Turning at 4,500 rpm on a motor's shaft, this part moves a pump's rod to and fro by 1.0 mm through a ball bearing. Heights are from the bearing's middle: the bearing is 3 mm wide, with a 3 mm bore and an inner ring 4.3 mm across, and the rod's eye around it reaches up to 2.3 mm, with a 6 mm opening on top. The 2 mm shaft comes down from above and ends at 3.5 mm, with a flat 0.7 mm from its axis along the last 2.6 mm; screw heads leave a radius of 4.2 mm free about the shaft, under a shelf at 7.5 mm, the rod's force reaches 0.06 MPa x 90 mm² = 5.4 N, and 20,000 pieces are needed a year.

The stroke is twice the offset between shaft and crank pin, so the two axes lie 0.5 mm apart. Free-cutting brass is turned from bar about the crank pin, which needs the finest fit. The shaft's hole is then drilled off centre in a jig, and the offset is the same in every piece.

- **Pin:** 3.006 mm across and 3 mm long, pressed into the bearing. The force bends it by 5.4 x 1.5 = 8.1 N mm, or 8.1 / 2.65 = 3 MPa.
- **Collar:** 4.1 mm across, so it touches only the bearing's inner ring. It lifts the hub to 2.7 mm, 0.4 mm clear of the rod's eye.
- **Hub:** 6.5 mm across. It sweeps 3.25 + 0.5 = 3.75 mm about the shaft, inside the screw heads.
- **Shaft hole:** blind, 3.2 mm deep. The shaft bottoms in it and so sets the height without a gauge.
- **Set screw:** M2, at 4.7 mm, onto the flat. It enters on the hub's thick side, where the wall gives 2.75 mm of thread against 1.75 mm opposite.

The part in OpenSCAD (millimetres):

```openscad
// Eccentric. About the crank pin (m5); the motor's shaft bottoms in the blind hole.

$fn = 96;

ALONG_Y = [-90, 0, 0];
THROW = 0.5;
CRANK_D = 3;
BEARING_W = 3;
RACE_D = 4.3;
MOTOR_Z = 9.5;
SHAFT_D = 2;
SHAFT_END = MOTOR_Z - 6;
HUB_D = 6.5;
HUB_FROM = 2.7;
HUB_TO = 6.7;
SET_SCREW_Z = 4.7;

pin = CRANK_D / 2 + 0.003;
end = BEARING_W / 2;
bore = SHAFT_D / 2;
eps = 0.01;

// A solid about Z from [radius, z] corners.
module turned(profile) {
    rotate_extrude()
        polygon(profile);
}

difference() {
    turned([
        [0, -end],
        [pin - 0.2, -end],
        [pin, 0.2 - end],
        [pin, end],
        [RACE_D / 2 - 0.1, end],
        [RACE_D / 2 - 0.1, HUB_FROM],
        [HUB_D / 2, HUB_FROM],
        [HUB_D / 2, HUB_TO],
        [0, HUB_TO]
    ]);

    translate([0, -THROW, 0])
        turned([
            [0, SHAFT_END - 0.6],
            [bore, SHAFT_END],
            [bore, HUB_TO - 0.2],
            [bore + 0.2, HUB_TO],
            [bore + 0.2, HUB_TO + eps],
            [0, HUB_TO + eps]
        ]);

    translate([0, -THROW, SET_SCREW_Z])
        rotate(ALONG_Y) {
            cylinder(r = 1, h = HUB_D);
            cylinder(r = 0.8, h = HUB_D, center = true);
        }
}
```
